Behind each idler of a tracked crawler, a recoil spring pushes against a frame rib. This part carries the spring's end on the rib and guides a bronze tube that slides through both. Take the rib's face on the spring side as datum.

The rib is 20 mm thick and has a 34 mm bore. The spring is 54 mm outside and 34 mm inside, and presses with 3.45 kN at rest and 4.5 kN at full recoil. The tube's neck is 27.8 mm in diameter and slides 8 mm; a 32 mm shoulder on it then lands on this part as the hard stop. On the far side a nut, 36 mm across flats, sits on the tube and must find a firm face level with the rib's. Sludge gets everywhere. We build 60 a year, and the part should lift out when the spring is removed.

A flanged bush does all three jobs. It is turned from 304, which gives the bronze neck a different metal to slide on.

Spigot, flange face and bore are cut in one chucking, so the tube runs square to the spring. The bore is 28 mm, 0.2 mm over the neck. The spigot is 33.8 mm and drops into the rib with the same play; the spring holds it there, so it needs no press fit.

The spigot is 20 mm long and so ends level with the rib's far face, where the nut bears. If it carried the whole 3.45 kN, its ring of 281 mm² would see 12 MPa.

The flange matches the spring's 54 mm and is 3 mm thick. At rest the nut pushes back on the spigot with up to 3.45 kN, inside the spring's ring, and so bends the flange. With the spring's load at its mean radius of 22 mm, 5.1 mm outside the spigot, that makes 3450 × 5.1 / (π × 33.8 × 3² / 6) = 110 MPa, about half of 304's yield strength of 210 MPa. In recoil the nut leaves the spigot; the flange then lies flat on the rib, and the spring only squeezes it. The tube's shoulder lands inside the rib's bore and shears it: 4.5 kN there makes 4500 / (π × 33.8 × 3) = 14 MPa.

The model, in OpenSCAD:

```openscad
// Spring seat. It lies on the rib at z = 0. The retaining nut bears on its spigot's end.

$fn = 96;

RIB_T = 20;
BUSH = [30, 34];
COIL_OD = 54;
SEAT_FLANGE_T = 3;
SEAT_BORE = 28;
SEAT_PLAY = 0.2;
LEAD_IN = 0.5;

eps = 0.01;

spigot = BUSH[1] - SEAT_PLAY;

difference() {
    rotate_extrude()
        polygon([
            [0, -RIB_T],
            [spigot / 2 - LEAD_IN, -RIB_T],
            [spigot / 2, -RIB_T + LEAD_IN],
            [spigot / 2, 0],
            [COIL_OD / 2, 0],
            [COIL_OD / 2, SEAT_FLANGE_T],
            [0, SEAT_FLANGE_T]
        ]);
    translate([0, 0, -RIB_T - eps])
        cylinder(d = SEAT_BORE, h = RIB_T + SEAT_FLANGE_T + 2 * eps);
}
```
